In a four-cell battery pack, the first and last poles must feed the circuit board that lies under the cells. One of these parts serves each pole.

- The pole is the end face of an 18650 cell, 18.4 mm in diameter, with its axis horizontal; one of the two has a raised button of 8 mm. The button stands 0.4 mm above the can's rim, which is the cell's other pole; a glued card ring, 18 mm outside, 10 mm inside and 0.25 mm thick, insulates the rim from the tab.
- The board's underside is 15.5 mm below that axis, and the board is 1.6 mm thick.
- Its slot is 12.8 mm long and 0.7 mm wide, centred below the axis and beside the cell's end face. Soldered from below; up to 1 mm may stand out.
- The full pack current, 12.5 A, flows through it for 75 s.
- Thickness available beside the cell: 0.4 mm.
- It is welded to the cell from outside.
- Yearly need: 100,000.

All the current goes down to the board here, so nothing may narrow on the way. I make it a plain rectangle, 12 mm wide and 22.3 mm long, which leaves 0.4 mm at each end of the slot. In 0.3 mm copper the section is 3.6 mm². From the cell's axis to the board's underside is 15.5 mm, so the resistance is about 0.07 milliohm and the loss at 12.5 A about 0.01 W. Nickel strip would lose four times as much.

It reaches 6 mm above the axis, which leaves room for welds round the middle of the pole, and 0.8 mm below the board for the solder fillet. The corners are R1, so that the tip enters the slot easily. It is blanked from coil in one stroke, tumbled, then nickel plated for welding and soldering.

CAD program (FreeCAD, mm):

```python
"""End tab, drawn flat: +y is up in use, and y = 0 is the cell's axis.

SEAM_Z (that axis) and TAIL_Z (the tip) are heights above the module's underside, which lies 3 mm below the board's.
"""

import FreeCAD as App
import Part
from FreeCAD import Vector

SEAM_Z = 18.5
STRIP_T = 0.3
STRIP_W = 12
TAIL_Z = 2.2

length = STRIP_W / 2 + SEAM_Z - TAIL_Z

tab = Part.makeBox(STRIP_W, length, STRIP_T, Vector(-STRIP_W / 2, TAIL_Z - SEAM_Z, -STRIP_T / 2))
corners = [e for e in tab.Edges if abs(e.tangentAt(e.FirstParameter).z) > 0.99]
result = tab.makeFillet(1, corners)

Part.show(result)
```
